Closes the free end of a screw-driven axis. Datum: the joint with the base at x 0, x positive into the axis, y from the centre plane, z from the mounting face.

- Base: M3 threads at y ±17.5, z 4 and 16; two 3 mm dowels at y ±18, z 10, standing 4 proud. Its channel, open above, takes the foot of the nose between walls at y ±12.7, from z 14.5 to 22.5.
- Screw: axis at z 27, end at x -7. Its 17 x 6 bearing lies from x -5 to 1 and must slide lengthwise, in line with the guide.
- Rubber stop: seats at x 8 on a 17 mm plug 5 long, with a 17.9 mm bead. An overrun pushes it with 2,400 N.
- Side covers: inner faces at y ±13.7, ±11.6 above z 34.5 and ±7.5 above z 40.8; outer ±15.2, top z 43; M3 x 5 screws at x 4, z 28, through 1.2 mm.
- Dust strip clamp: two M3 from above at x 4, y ±5.
- Sensor nuts, 5 x 5 x 1.6, must enter the covers' slots at z 38.2, whose backs are at y ±12.5.
- 1,200 a year.

The bearing must line up with the guide, so its bore, the dowel seats and the joint face are milled in one set-up from 6061-T6.

One dowel enters a reamed 3.02 mm hole. The other enters a slot 3.02 x 3.6 mm, which takes up pitch error. Both are 4.5 mm deep, 0.5 mm more than the dowels need.

The 17 mm bore runs from the nose to a 2 mm end wall. The bearing can slide in it, and the screw's end stays 1 mm clear. An 18.2 mm groove near its mouth catches the stop's bead.

The nose is 8 mm long and fits between the side covers, whose screws and the strip clamp's thread into it. An overrun tips the block about its foot and puts 2,400 × 27 × 16 / (2 × (16² + 4²)) = 1,900 N on each upper base screw.

Pockets 6.5 mm long, 5.2 high and 2.6 deep, one on each side, let a sensor nut lie in line with its slot and slide in.

The model, in CadQuery:

```python
"""End block. x = 0 is the face that meets the base."""

import math
import cadquery as cq

PITCH = {2: 0.4, 2.5: 0.45, 3: 0.5, 4: 0.7}
CLEARANCE = {2: 2.2, 2.5: 2.9, 3: 3.4}
COUNTERBORE_D = 6  # for ISO 4762 M3
DRILL_ANGLE = 140
REAM_RUNOUT = 1
LEAD_IN = 0.4
END_T = 10
AXIS_Z = 27
LEDGE_Z = 21
END_SCREWS = [(-17.5, 4), (-17.5, 16), (17.5, 16), (17.5, 4)]
END_GRIP = 6
END_DOWELS = [(-18, 10), (18, 10)]
DOWEL_D = 3
DOWEL_DEPTH = 4.5
DOWEL_SLIP = DOWEL_D + 0.02
DOWEL_SLOT_L = 3.6
TOP_Z = 43
TOP_HALF = 15.2
WALL_IN = 13.7
SLOT_Z = 38.2
SLOT_H = 5.4
SLOT_DEPTH = 2.7
SIDE_SCREW_Z = 28
BLOCK_FOOT = 0.2
END_HALF = 21.5
EAR_R = 1.6
TONGUE_L, TONGUE_THREAD = 8, 6.5
TONGUE_HALF = [(12.4, 15, 2), (12.4, 23, 4), (WALL_IN, 25.5, 1), (WALL_IN, 32, 1), (7.3, 38.4, 4), (7.3, TOP_Z, 0.3)]
POCKET_L, POCKET_H, POCKET_DEPTH = 6.5, SLOT_H - 0.2, SLOT_DEPTH - 0.1  # a nut that lies in the pocket is in line with the slot
CLAMP_PITCH = 10
FREE_BEARING = (6, 17, 6)
FREE_FLOOR = 2
TONGUE_BORE = FREE_BEARING[1]
BEAD_AT = 2.5
BEAD_GROOVE_D = 18.2
BEAD_GROOVE_W = 2


def both(half):
    """A whole section from its +y half."""
    return [*half, *((-p[0], *p[1:]) for p in reversed(half))]


END_SECTION = both([(END_HALF, BLOCK_FOOT, 0.5), (END_HALF, LEDGE_Z, 0.5), (TOP_HALF, LEDGE_Z, EAR_R), (TOP_HALF, TOP_Z, 0.8)])
TONGUE_SECTION = both(TONGUE_HALF)


def outline(points):
    """A polygon with rounded corners."""
    corners = [p[:2] for p in points]
    sketch = cq.Sketch().polygon([*corners, corners[0]])
    for u, v, radius in points:
        sketch = sketch.reset().vertices(cq.selectors.NearestToPointSelector((u, v, 0))).fillet(radius).reset()
    return sketch


def drill_point(d):
    return d / 2 / math.tan(math.radians(DRILL_ANGLE / 2))


def tap_drill(size):
    return round(size - PITCH[size], 2)


def ream_drill(d):
    return round(d - 0.2, 1)


def turned(y, z, profile):
    """A round cutter along x; the profile is (x, radius)."""
    return cq.Workplane("XY", origin=(0, y, z)).polyline(profile).close().revolve(360, (0, 0, 0), (1, 0, 0))


block = (
    cq.Workplane("YZ").placeSketch(outline(END_SECTION)).extrude(-END_T)
    .union(cq.Workplane("YZ").placeSketch(outline(TONGUE_SECTION)).extrude(TONGUE_L))
)

# The nose of the block inside the side covers; it takes their screws, those of the strip clamp, and the bumper.
middle = TONGUE_L / 2
block = (
    block.copyWorkplane(cq.Workplane("XY", origin=(0, 0, TOP_Z)))
    .pushPoints([(middle, -CLAMP_PITCH / 2), (middle, CLAMP_PITCH / 2)])
    .cboreHole(tap_drill(3), 3, TONGUE_THREAD, TOP_Z - AXIS_Z)
)
block = (
    block.copyWorkplane(cq.Workplane("XZ", origin=(0, -WALL_IN, 0)))
    .pushPoints([(middle, SIDE_SCREW_Z)])
    .hole(3, 2 * WALL_IN)
)

# Blind in the joint face: a reamed hole on the near side, and a slot on the far side.
near, far = END_DOWELS
drill_r = ream_drill(DOWEL_SLIP) / 2
drill_depth = DOWEL_DEPTH + REAM_RUNOUT
drill_tip = drill_depth + drill_point(2 * drill_r)
block = block.cut(turned(*near, [
    (0, 0),
    (0, DOWEL_SLIP / 2 + LEAD_IN),
    (-LEAD_IN, DOWEL_SLIP / 2),
    (-DOWEL_DEPTH, DOWEL_SLIP / 2),
    (-DOWEL_DEPTH, drill_r),
    (-drill_depth, drill_r),
    (-drill_tip, 0),
]))
block = block.cut(turned(*far, [(0, 0), (0, drill_r), (-drill_depth, drill_r), (-drill_tip, 0)]))
block = block.cut(cq.Workplane("YZ", origin=(0, *far)).slot2D(DOWEL_SLOT_L, DOWEL_SLIP).extrude(-DOWEL_DEPTH))
block = block.cut(
    cq.Workplane(cq.Plane(origin=(0, *far), xDir=(0, 1, 0), normal=(-1, 0, 0)))
    .slot2D(DOWEL_SLOT_L + 2 * LEAD_IN, DOWEL_SLIP + 2 * LEAD_IN)
    .extrude(LEAD_IN, taper=45)
)

# bearing bore with the bead groove
bead_x = TONGUE_L - BEAD_AT
block = block.cut(turned(0, AXIS_Z, [
    (TONGUE_L, 0),
    (TONGUE_L, TONGUE_BORE / 2 + LEAD_IN),
    (TONGUE_L - LEAD_IN, TONGUE_BORE / 2),
    (bead_x, TONGUE_BORE / 2),
    (bead_x, BEAD_GROOVE_D / 2),
    (bead_x - BEAD_GROOVE_W, BEAD_GROOVE_D / 2),
    (bead_x - BEAD_GROOVE_W, TONGUE_BORE / 2),
    (FREE_FLOOR - END_T, TONGUE_BORE / 2),
    (FREE_FLOOR - END_T, 0),
]))

# pockets that let nuts into the sensor slots
pocket_y = TOP_HALF - POCKET_DEPTH / 2
block = block.cut(
    cq.Workplane("XY", origin=(0, 0, SLOT_Z))
    .pushPoints([(0, -pocket_y), (0, pocket_y)])
    .box(2 * POCKET_L, POCKET_DEPTH, POCKET_H)
    .edges("|Y").fillet(EAR_R)
)

block = (
    block.faces("<X").workplane(origin=(0, 0, 0))
    .pushPoints(END_SCREWS)
    .cboreHole(CLEARANCE[3], COUNTERBORE_D, END_T - END_GRIP, END_T)
)

result = block
```
